The fixed body of a drone's propeller motor. Heights are from the mounting face, in mm; x runs from the axis toward the leads.
- Arm: open plate, four M4 on a 36 circle, at 45° to x.
- Glued core: bore 54, heights 13–21; inward tab 13.7 wide, reaching x = 24.5.
- Bearings 10 × 22 × 6: undersides at 1.8 (fixed by a 22 × 1 circlip above, removable with a tube) and 14.8 (sliding, pushed up with 30 N by a wave washer above the circlip).
- Turning hub: skirt of 28 bore down to 17.5, recess ceiling at 21.8.
- Cast wiring: radius 28.2–34, heights 6.5–12.8; tongue 13.6 wide, in to x = 14.2.
- Lead joints: three, 3.2 thick, side by side, x = 16.5–26.5, height 3.5.
- Lead clamp: ears at height 4 from x = 18; jaw at 2 under a 3 thick bundle; M2.5 at x = 21.5, y = ±9.5.
- Loads: 45 N upward, 2 N m, 4.5 N m tilting.
- Cooling air from below; rain.
- 1,500 a year.

Core and bearings must share one axis, so I turn the base from 6061-T6 bar and finish both bearing seats and the core seat in one chucking. Milling follows, then anodising with both bearing seats masked, as the film would close each bore by about 0.01 mm.

The bearing tube is 27 mm outside, which leaves 0.5 mm to the turning skirt and 2 mm of wall behind the circlip groove. The lower bore, 21.982 mm, grips its bearing; the upper, 22.015 mm, lets it slide. A lip of 20 mm bore stops the lower ring yet passes a tube to push it out.

The core sits on a 56 mm shoulder and a 53.9 mm seat, with 0.05 mm of glue a side. A 14 mm notch keys its tab and takes the wiring's tongue. Below the notch, a 12 mm window leads the joints down and out under a roof at 5 mm, where the clamp presses the bundle. A 68 mm flange covers the wiring from below.

Three curved ducts, 6.5 mm wide, let air in between the M4 threads, which run through the full 8 mm floor.

CAD program (FreeCAD, mm):

```python
"""Base."""

import math

import FreeCAD as App
import Part
from FreeCAD import Vector

RING_Z = 13
EDGE = 0.3  # broken edges and lead-ins
CORE_BORE = 54
SHEET_T, SHEETS = 0.2, 40
STACK_H = SHEET_T * SHEETS
STACK_Z = RING_Z
STACK_TOP_Z = STACK_Z + STACK_H
BOSS_Z = 21
BEARING_D = 22
BEARING_W = 6
BEARING_SPAN = 13  # between the two rows of balls
SHIM_T = 0.2
UPPER_Z = BOSS_Z - SHIM_T - BEARING_W
LOWER_Z = UPPER_Z - BEARING_SPAN
CLIP_T = 1
CLIP_Z = LOWER_Z + BEARING_W
GROOVE_D, GROOVE_W = 23, 1.1  # DIN 472
GROOVE_Z = CLIP_Z + (CLIP_T - GROOVE_W) / 2
FOOT_D, FOOT_H = 46, 3
FLANGE_D, FLANGE_Z, FLANGE_TOP_Z = 68, 5.4, 6.3  # the cone ends in this flange, which shields the wiring
SHOULDER_D = 56  # under the stack
STATOR_SEAT_D = CORE_BORE - 0.1  # glue gap
WELL_D, WELL_Z = 51, 8  # hollow inside the stator seat
TUBE_D, TUBE_TOP_Z = 27, UPPER_Z + BEARING_W  # its end runs inside the water lip
FIXED_BORE = BEARING_D - 0.018  # N7: the lower outer ring is pressed in dry
SLIDE_BORE = BEARING_D + 0.015  # H7: the upper outer ring slides over the wave washer
STOP_BORE = 20  # lip under the lower outer ring; a tube passes it and pushes that ring out
MOUNT_PCD, MOUNT_THREAD = 36, 4  # four M4 to the aircraft's arm
DUCT_W, DUCT_R, DUCT_SWEEP = 6.5, 17.5, 36  # three cooling ducts between the mounting ribs
NOTCH_W, NOTCH_X, NOTCH_FILLET = 14, 14, 4.5  # room for the winding's starts
WAY_W, WAY_X, WAY_FILLET = 12, 27.5, 2.6  # the leads go down through a window that ends here, and out under the flange
ROOF_Z = 5  # the leads are clamped up against this face
CLAMP_X = 18
CLAMP_TOP_Z = 4
CLAMP_PLAY = 0.2
CLAMP_SCREWS = ((21.5, 9.5), (21.5, -9.5))
CLAMP_THREAD = 2.5


def turned(outline):
    """The half section through (radius, height) points, ready to revolve."""
    points = [Vector(r, 0, z) for r, z in outline]
    return Part.Face(Part.makePolygon(points + points[:1]))


def polar(radius, angle):
    a = math.radians(angle)
    return Vector(radius * math.cos(a), radius * math.sin(a), 0)


def kidney(radius, sweep, width):
    """A slot with round ends, bent about the axis and centred on +x."""
    inner, outer, half = radius - width / 2, radius + width / 2, sweep / 2
    start_tip = polar(radius, -half) + polar(width / 2, -half - 90)
    end_tip = polar(radius, half) + polar(width / 2, half + 90)
    arcs = [
        Part.Arc(polar(outer, -half), polar(outer, 0), polar(outer, half)),
        Part.Arc(polar(outer, half), end_tip, polar(inner, half)),
        Part.Arc(polar(inner, half), polar(inner, 0), polar(inner, -half)),
        Part.Arc(polar(inner, -half), start_tip, polar(outer, -half)),
    ]
    return Part.Face(Part.Wire([arc.toShape() for arc in arcs]))


def rounded_block(length, width, height, radius, x, z=0):
    """A block with round upright edges, from x along +x and centred on y."""
    block = Part.makeBox(length, width, height, Vector(x, -width / 2, z))
    upright = [e for e in block.Edges if e.BoundBox.XLength < 0.01 and e.BoundBox.YLength < 0.01]
    return block.makeFillet(radius, upright)


base = turned([
    (STOP_BORE / 2 + EDGE, 0), (FOOT_D / 2 - EDGE, 0), (FOOT_D / 2, EDGE), (FOOT_D / 2, FOOT_H), (FLANGE_D / 2, FLANGE_Z),  # foot and cone
    (FLANGE_D / 2, FLANGE_TOP_Z), (SHOULDER_D / 2, FLANGE_TOP_Z), (SHOULDER_D / 2, STACK_Z),  # flange and shoulder
    (STATOR_SEAT_D / 2, STACK_Z), (STATOR_SEAT_D / 2, STACK_TOP_Z - EDGE), (STATOR_SEAT_D / 2 - EDGE, STACK_TOP_Z),  # stator seat
    (WELL_D / 2, STACK_TOP_Z), (WELL_D / 2, WELL_Z), (TUBE_D / 2, WELL_Z), (TUBE_D / 2, TUBE_TOP_Z),  # well and tube
    (SLIDE_BORE / 2 + EDGE, TUBE_TOP_Z), (SLIDE_BORE / 2, TUBE_TOP_Z - EDGE), (SLIDE_BORE / 2, GROOVE_Z + GROOVE_W),  # upper 6900
    (GROOVE_D / 2, GROOVE_Z + GROOVE_W), (GROOVE_D / 2, GROOVE_Z), (FIXED_BORE / 2 + EDGE, GROOVE_Z),  # circlip
    (FIXED_BORE / 2, GROOVE_Z - EDGE), (FIXED_BORE / 2, LOWER_Z), (STOP_BORE / 2, LOWER_Z), (STOP_BORE / 2, EDGE),  # lower 6900 and its lip
]).revolve(Vector(0, 0, 0), Vector(0, 0, 1), 360)

# Cooling ducts
duct = kidney(DUCT_R, DUCT_SWEEP, DUCT_W).extrude(Vector(0, 0, WELL_Z))
for angle in (90, 180, 270):
    base = base.cut(duct.rotated(Vector(0, 0, 0), Vector(0, 0, 1), angle))

# Notch from above, window through its floor, and the leads' way out under the flange
base = base.cut(rounded_block(FLANGE_D / 2, NOTCH_W, STACK_TOP_Z - FLANGE_TOP_Z, NOTCH_FILLET, NOTCH_X, FLANGE_TOP_Z))
for end, height in ((WAY_X, WELL_Z), (FLANGE_D, ROOF_Z)):
    base = base.cut(rounded_block(end - NOTCH_X, WAY_W, height, WAY_FILLET, NOTCH_X))

# Seat of the lead clamp
base = base.cut(Part.makeBox(FLANGE_D / 2, FLANGE_D, CLAMP_TOP_Z, Vector(CLAMP_X - CLAMP_PLAY, -FLANGE_D / 2, 0)))

# Mounting holes, and those of the clamp
for angle in (45, 135, 225, 315):
    base = base.cut(Part.makeCylinder(MOUNT_THREAD / 2, WELL_Z, polar(MOUNT_PCD / 2, angle)))
for x, y in CLAMP_SCREWS:
    base = base.cut(Part.makeCylinder(CLAMP_THREAD / 2, WELL_Z, Vector(x, y, 0)))

result = base.removeSplitter()
Part.show(result)
```
